This is the middle section of a small steering servo's case, and it must carry away 1.4 W from the motor. It fills the 15.6 mm between two plastic case parts of 40.8 x 20.2 mm with 1.2 mm corners, whose seal cords press on its end faces 0.9 mm in from the outside. Measured from the middle of the lower face, with X away from the lead, the motor is 16 mm across, stands at X 9.35 and hangs from the upper face through the full height. Four 2 mm screws pass at X ±17.6, Y ±7.3. A soft cable neck, 5.9 wide and 2.9 high, rests on the lower face's plane in the wall at X -20.4 and wants 0.3 mm of squeeze each way. A potentiometer with ears 17.2 mm over Y hangs inside at X -10.2. The car is splashed and dusty; 20,000 a year.

The heat asks for metal close round the motor, and nearly every feature runs straight through, so I extrude the section in 6063, saw it slightly long and mill both ends to 15.6 mm at Ra 1.6, because saw marks would let water past the seal cords. The walls are 1.3 mm, which backs the seal cords and leaves 17.6 mm inside for the potentiometer's ears.

The motor's seat is bored to 16.05 mm, so the gap averages 0.025 mm and costs only about 2 K at 1.4 W. A 0.3 mm chamfer at the top leads the case over the motor. The cradle is open for 70 degrees toward the far end, and the far screws pass outside its two horns.

At the lead end each screw runs in a 2.4 mm channel with a 1.4 mm mouth to the inside. The section thus has only two hollows, one on each side of the cradle's wall, and the die needs no thin separate cores for the screws. The cable notch, 5.6 x 2.6 mm, is milled from the lower edge, so the neck slips in sideways with its lead already fitted.

The model, in build123d:

```python
"""Mid case. Z counts from the underside of the whole servo, so this part's lower face lies at Z 4.6."""

import math
from build123d import *

CASE_L, CASE_W, CASE_R = 40.8, 20.2, 1.2
WALL = 1.3
BAY_L, BAY_W, BAY_R = CASE_L - 2 * WALL, CASE_W - 2 * WALL, 1.0
MID_Z = 4.6
DECK_Z = 20.2
SCREW_X, SCREW_Y = 17.6, 7.3
CORNERS = [(sx * SCREW_X, sy * SCREW_Y) for sx in (-1, 1) for sy in (-1, 1)]
OUTPUT_X = -10.2
STAGES = [
    (0.3, 9, 48, 0.35, (0.0, 0.06)),
    (0.3, 12, 52, 0.3, (0.02, 0.02)),
    (0.4, 12, 36, 0.4, (0.015, 0.015)),
    (0.5, 12, 32, 0.3, (0.01, 0.01)),
]
CENTRES = [m * (pinion + wheel) / 2 for m, pinion, wheel, *_ in STAGES]
CENTRE_X = OUTPUT_X + CENTRES[3]
MOTOR_X = CENTRE_X + CENTRES[0]
PORT_D, PORT_RING_R, PORT_MOUTH, HORN_ANGLE, PROFILE_R = 2.4, 2.6, 1.4, 35, 0.5
SEAT_PLAY = 0.05
SEAT_LEAD = 0.3
MOTOR_D = 16.0
RELIEF_Z, NECK_W = 5.9, 5.6
NECK_H = 2 * (RELIEF_Z - MID_Z)


def level(z):
    return Plane.XY.offset(z)


def mid_profile(seat_d):
    """The extruded section: a sleeve with a motor cradle and two screw channels at the lead end."""
    cradle = MOTOR_D / 2 + WALL
    with BuildSketch() as bays:
        RectangleRounded(BAY_L, BAY_W, BAY_R)
        with Locations((MOTOR_X, 0)):
            Circle(cradle, mode=Mode.SUBTRACT)
            Circle(seat_d / 2)
        with BuildSketch():  # the cradle opens toward the far end
            Polygon((MOTOR_X, 0), *[(MOTOR_X + CASE_W, sign * CASE_W * math.tan(math.radians(HORN_ANGLE))) for sign in (-1, 1)], align=None)
            RectangleRounded(BAY_L, BAY_W, BAY_R, mode=Mode.INTERSECT)
        for x, y in CORNERS[:2]:
            with Locations((x - PORT_RING_R, y + math.copysign(PORT_RING_R, y))):
                RectangleRounded(4 * PORT_RING_R, 4 * PORT_RING_R, PORT_RING_R, mode=Mode.SUBTRACT)
            with Locations(Location((x, y), -math.copysign(45, y))):
                Circle(PORT_D / 2)
                Rectangle(2 * PORT_RING_R, PORT_MOUTH, align=(Align.MIN, Align.CENTER))
        wedges = [v for v in bays.vertices() if abs(abs(v.Y) - BAY_W / 2) < 0.01 and abs(math.hypot(v.X - MOTOR_X, v.Y) - cradle) < 0.01]
        fillet(wedges, PROFILE_R)
    with BuildSketch() as profile:
        RectangleRounded(CASE_L, CASE_W, CASE_R)
        add(bays.sketch, mode=Mode.SUBTRACT)
    return profile.sketch


with BuildPart() as case:
    extrude(level(MID_Z) * mid_profile(MOTOR_D + SEAT_PLAY), amount=DECK_Z - MID_Z)
    with Locations((MOTOR_X, 0, DECK_Z)):
        CounterSinkHole((MOTOR_D + SEAT_PLAY) / 2, (MOTOR_D + SEAT_PLAY) / 2 + SEAT_LEAD, 1)
    with Locations((-CASE_L / 2, 0, RELIEF_Z)):  # notch for the strain relief
        Box(3 * WALL, NECK_W, NECK_H, mode=Mode.SUBTRACT)

result = case.part
```
